Hard-chromed piston rods, 34.96 mm in diameter, slide through aluminium housings in an air cylinder. A bush in each housing guides the rod.

- Housing seat: 41 mm bore, 12 mm deep. The bush must stay put without other fixing.
- Running play on the rod: about 0.1 mm once fitted.
- Strokes of 12 and 53 mm, slow, about a million cycles; light grease.
- The axis is upright, so side load is small.
- −5 to 60 °C. The aluminium grows more than most bearing metals.
- The rod and the bush must each enter without scraping.
- 240 a year.

Tin bronze, CuSn12, runs well on hard chrome with little grease, and it is easily turned from bar. A moulded bush would need a tool for only 240 pieces.

The outside is 41.06 mm, a 0.06 mm press fit in the 41 mm seat. Aluminium grows about 5 millionths per degree more than bronze. Over 40 degrees that loosens the fit by only 0.008 mm, so it holds at 60 °C.

Pressing closes the bore by about 0.05 mm. It is therefore turned to 35.1 mm and ends near 35.05 mm, which leaves 0.09 mm on the rod and saves reaming in place.

The length is 12 mm, the full depth of the seat. All four edges have 0.5 mm chamfers: the outer ones start the bush into its seat, the inner ones lead the rod in. Either end can go first.

The model, in build123d:

```python
"""Rod bush."""

from build123d import *

EDGE = 0.5
BUSH_D, BUSH_BORE, BUSH_H, BUSH_TIGHT = 41, 35.1, 12, 0.06  # the bore closes by 0.05 as the bush is pressed in


def shaft(d, z0, z1, low=EDGE, high=EDGE):
    """One diameter with a chamfer at each end; 0 leaves that end square."""
    return list(dict.fromkeys([(d - 2 * low, z0), (d, z0 + low), (d, z1 - high), (d - 2 * high, z1)]))


def bore(d, z0, z1, low=EDGE, high=EDGE):
    return [(2 * d - x, z) for x, z in shaft(d, z0, z1, low, high)]


def revolved(points, mode=Mode.ADD):
    with BuildSketch(Plane.XZ) as section:
        with BuildLine():
            Polyline([(d / 2, z) for d, z in points], close=True)
        make_face()
    revolve(section.sketch, Axis.Z, mode=mode)


def turned(outline, mode=Mode.ADD):
    revolved([(0, outline[0][1]), *outline, (0, outline[-1][1])], mode)


def bored(outline):
    turned(outline, Mode.SUBTRACT)


inside = BUSH_BORE

with BuildPart() as bush:
    turned(shaft(BUSH_D + BUSH_TIGHT, 0, BUSH_H))
    bored(bore(inside, 0, BUSH_H))

result = bush.part
```
